A crank on a 63 A switch's handle shaft has to turn the contact driver, whose axis crosses the shaft's at right angles. This wheel joins them, one to one, through 90 degrees, clockwise to on as seen from the crossing point.

Measure from the crossing point, out along the driver's axis:
- Crank: four bevel teeth of a ten-tooth circle, module 2.4, 25 degree pressure angle. At off, a wheel tooth stands 9 degrees short of the mesh line.
- Lid: inside face at 16 mm, with a 17.3 mm hole through its 2 mm wall.
- Driver's pilot: 12.0 mm across at 8.8 mm, 11.6 at 17.5.
- Driver's dog: a 45 degree sector between radii of 10.4 and 20 mm, ending at 13.8 mm. At off its middle is opposite the mesh line.

The dog stands still for the first 45 degrees each way, then is carried 45. Away from the crank there is room to 28 mm radius. Welded contacts can bring 5 Nm. It runs greased, enclosed, for 20,000 operations; 30,000 wheels a year.

The wheel needs teeth, a bearing and a pocket with lost motion in one piece. Die-cast zinc gives all three without cutting.

Five teeth are enough, because their four gaps take the crank's four teeth. A full ring of ten would run through the dog's pocket, which lies on the other side. At 5 Nm the teeth carry 5 / 0.012 = 420 N at the pitch circle. Their fatigue life is my main doubt, and has to be tested.

The pocket spans 89.5 degrees, so a 45 degree dog has about 45 degrees of free travel. It is 5 mm deep and overlaps the dog by 4.8. The dog's force is about 5 / 0.015 = 330 N, on a flank about 10 mm long. Walls about 3 mm thick surround the pocket, and 1.9 mm closes its back.

A 17 mm nose turns in the lid, and the flange behind it stops 0.1 mm short of the lid's face. The bore tapers with the driver's pilot and leaves 0.1 mm all round.

The part in FreeCAD (millimetres):

```python
"""Bevel wheel."""

import FreeCAD as App
import Part
from FreeCAD import Vector
from math import acos, atan2, cos, pi, radians, sin, sqrt, tan

WALL = 2
JOURNAL_R = 13
ROTOR_TURN = 45
CASE = 18
NOSE_R = 8.5
TURN, MODULE, TEETH, PRESSURE_ANGLE, FIRST_TOOTH, GEAR_BACK = 90, 2.4, 10, 25, -9, 14
HUB_R = 10
PILOT_R = 5.9
DOG_R = 20
DOG_ANGLE = 45
DOG_BACK = 9

Z = Vector(0, 0, 1)


def turned(*points):
    """Revolves a polygon of (radius, z) points about Z."""
    corners = [Vector(x, 0, z) for x, z in points]
    return Part.Face(Part.makePolygon(corners + corners[:1])).revolve(Vector(), Z, 360)


def polar(radius, angle, z=0):
    return Vector(radius * cos(radians(angle)), radius * sin(radians(angle)), z)


def rounded_sector(radius, middle, angle, margin, z):
    """Outline of a sector, grown by a margin with round corners."""
    a, b = middle - angle / 2, middle + angle / 2
    centre, start, end = Vector(0, 0, z), polar(radius, a, z), polar(radius, b, z)
    p1, p2 = centre + polar(margin, a - 90), start + polar(margin, a - 90)
    p3, p4 = start + polar(margin, a), end + polar(margin, b)
    p5, p6 = end + polar(margin, b + 90), centre + polar(margin, b + 90)
    return Part.Wire([
        Part.LineSegment(p1, p2).toShape(),
        Part.Arc(p2, start + polar(margin, a - 45), p3).toShape(),
        Part.Arc(p3, polar(radius + margin, middle, z), p4).toShape(),
        Part.Arc(p4, end + polar(margin, b + 45), p5).toShape(),
        Part.LineSegment(p5, p6).toShape(),
        Part.Arc(p6, centre + polar(margin, middle + 180), p1).toShape(),
    ])


def bevel_gear(count, first):
    """Sector of a mitre gear with stub teeth on its back cone; the apex is at the origin."""
    pitch_r, addendum, dedendum, backlash, toe = MODULE * TEETH / 2, 0.85 * MODULE, 1.1 * MODULE, 0.1 * MODULE, 0.7
    cone, pressure = pitch_r * sqrt(2), radians(PRESSURE_ANGLE)
    base = cone * cos(pressure)

    def flank(r):
        roll = acos(base / r)
        angle = (pi * MODULE / 2 - backlash / 2) / 2 / cone + tan(pressure) - pressure - tan(roll) + roll
        return r * cos(angle) - cone, r * sin(angle)

    curve = [flank(r) for r in (base, cone, cone + addendum)]
    root = (-dedendum - 1, curve[0][1])

    def section(f):
        """Tooth outline square to the pitch cone, scaled about the apex."""
        right, left = [
            [Vector(pitch_r + x / sqrt(2), side * y, pitch_r - x / sqrt(2)) * f for x, y in [root] + curve]
            for side in (1, -1)
        ]
        return Part.Wire([
            Part.LineSegment(right[0], right[1]).toShape(),
            Part.Arc(right[1], right[2], right[3]).toShape(),
            Part.LineSegment(right[3], left[3]).toShape(),
            Part.Arc(left[3], left[2], left[1]).toShape(),
            Part.LineSegment(left[1], left[0]).toShape(),
            Part.LineSegment(left[0], right[0]).toShape(),
        ])

    tooth = Part.makeLoft([section(f) for f in (0.5, 1.4)], True, True)
    slope, toe_z = tan(pi / 4 - atan2(dedendum, cone)), toe * (pitch_r + dedendum / sqrt(2))
    teeth = [tooth.rotated(Vector(), Z, first + n * 360 / TEETH) for n in range(count)]
    core = turned((0, 1), (slope, 1), (HUB_R, HUB_R / slope), (HUB_R, GEAR_BACK + 1), (0, GEAR_BACK + 1))
    blank = turned((0, toe_z), (slope * toe_z - 0.3, toe_z), (slope * toe_z + 2.7, toe_z - 3), (pitch_r + 0.8, toe_z - 3),
                   (pitch_r + 1, GEAR_BACK), (0, GEAR_BACK))
    return core.multiFuse(teeth).removeSplitter().common(blank).removeSplitter()


wheel = bevel_gear(5, -FIRST_TOOTH - 3.5 * 360 / TEETH)
back, lost = CASE - WALL - 0.1, TURN - ROTOR_TURN
journal = turned((0, GEAR_BACK), (JOURNAL_R + 0.5, GEAR_BACK), (JOURNAL_R + 0.6, back), (NOSE_R, back), (NOSE_R - 0.05, CASE), (0, CASE))
wheel = wheel.fuse(journal).removeSplitter()

# The driver's dog has lost motion in this pocket, so that the contacts stand still for the first half of the wheel's turn
pocket_r, middle, angle = DOG_R + 0.5, 180 - lost / 2, DOG_ANGLE + lost - 0.5
housing = Part.makeLoft([
    rounded_sector(pocket_r, middle, angle, 3, back),
    rounded_sector(pocket_r, middle, angle, 3 - (back - DOG_BACK) * tan(radians(1.5)), DOG_BACK),
], True, True)
wheel = wheel.fuse(housing).removeSplitter()

depth = GEAR_BACK - DOG_BACK
draft = depth * tan(radians(2.5))
floor = Vector(0, 0, DOG_BACK)
ring = Part.makeCone(pocket_r, pocket_r - draft, depth, floor).cut(Part.makeCone(HUB_R, HUB_R + draft, depth, floor))
# Leaning the wedge along its middle drafts both of its sides
wedge = Part.Face(Part.makePolygon([
    floor,
    polar(2 * pocket_r, middle - angle / 2, DOG_BACK),
    polar(2 * pocket_r, middle + angle / 2, DOG_BACK),
    floor,
])).extrude(polar(draft / sin(radians(angle / 2)), middle, depth))
wheel = wheel.cut(ring.common(wedge)).removeSplitter()

length = CASE - DOG_BACK
pilot = Part.makeCone(PILOT_R + 0.2, PILOT_R + 0.2 - length * tan(radians(1.3)), length, floor)
wheel = wheel.cut(pilot).removeSplitter()

result = wheel
Part.show(result)
```
